The star point of a 480 V generator needs a conductor from the stator's neutral cable to the place where the customer connects the neutral core of the load cable.

Datum: the axis of the first of two insulators, at the height of their tops.

- The second insulator stands at +320 mm. Both have M10 threads, and their bolts also hold the lugs of other leads.
- Stator cable lug: M10, at -85 mm.
- Customer's lug: a standard 30 mm wide bar end with two M10 bolts, at +533 and +563 mm. Nothing supports the conductor there.
- Current: up to 100 A.
- The customer's core pulls down with about 40 N: 1 m at 1.3 kg/m, under an assumed 3 g in transport. The free end may sag 10 mm.
- All connections lie at one height.
- The enclosure stands outdoors in damp air.
- One per generator, 150 a year.

All five bolts stand in one line at one height, so a straight flat bar does the job: copper ETP, 678 × 30 × 6 mm, cut with its holes and left bare. In damp air its joints need contact grease.

Current does not set the section. 100 A over 180 mm² is only 0.6 A/mm². The width comes from the customer's 30 mm bar end, and the thickness from the free length beyond the second insulator.

The customer's lug pulls 228 mm past that insulator, and the 320 mm between the insulators bends too. With 540 mm⁴ the bar sags there by 40 × 228² × 548 / (3 × 120,000 × 540) = 5.9 mm, and at its tip by about 7, within the 10 allowed. A 4 mm bar would sag 20 mm.

All holes are 11 mm, for M10. The outermost ones lie 15 mm from the ends, as far as from both sides. Two bolts at the customer's end keep the lug from turning when the cable is pulled.

The part in OpenSCAD (millimetres):

```openscad
// Neutral bar, along Y. The first insulator's axis is at X = 0, Y = -90, and the tops of both insulators are at Z = 600.

$fn = 96;

eps = 0.01;

TERMINAL_Y = 488;
BAR_W = 30;
BAR_T = 6;
BAR_Z = 600;
BAR_END_Y = -190;
INSULATOR_YS = [-90, 230];
HOLE_D = 11;

module bore(d, y) {
    translate([0, y, BAR_Z - eps])
        cylinder(d = d, h = BAR_T + 2 * eps);
}

module bar_holes() {  // bar end 30: a hole of 11, 15 from the end
    bore(HOLE_D, BAR_END_Y + 15);
    for (y = INSULATOR_YS)
        bore(HOLE_D, y);
}

difference() {
    translate([-BAR_W / 2, BAR_END_Y, BAR_Z])
        cube([BAR_W, TERMINAL_Y - BAR_END_Y, BAR_T]);
    bar_holes();
    for (y = [TERMINAL_Y - 15, TERMINAL_Y - 45])
        bore(HOLE_D, y);
}
```
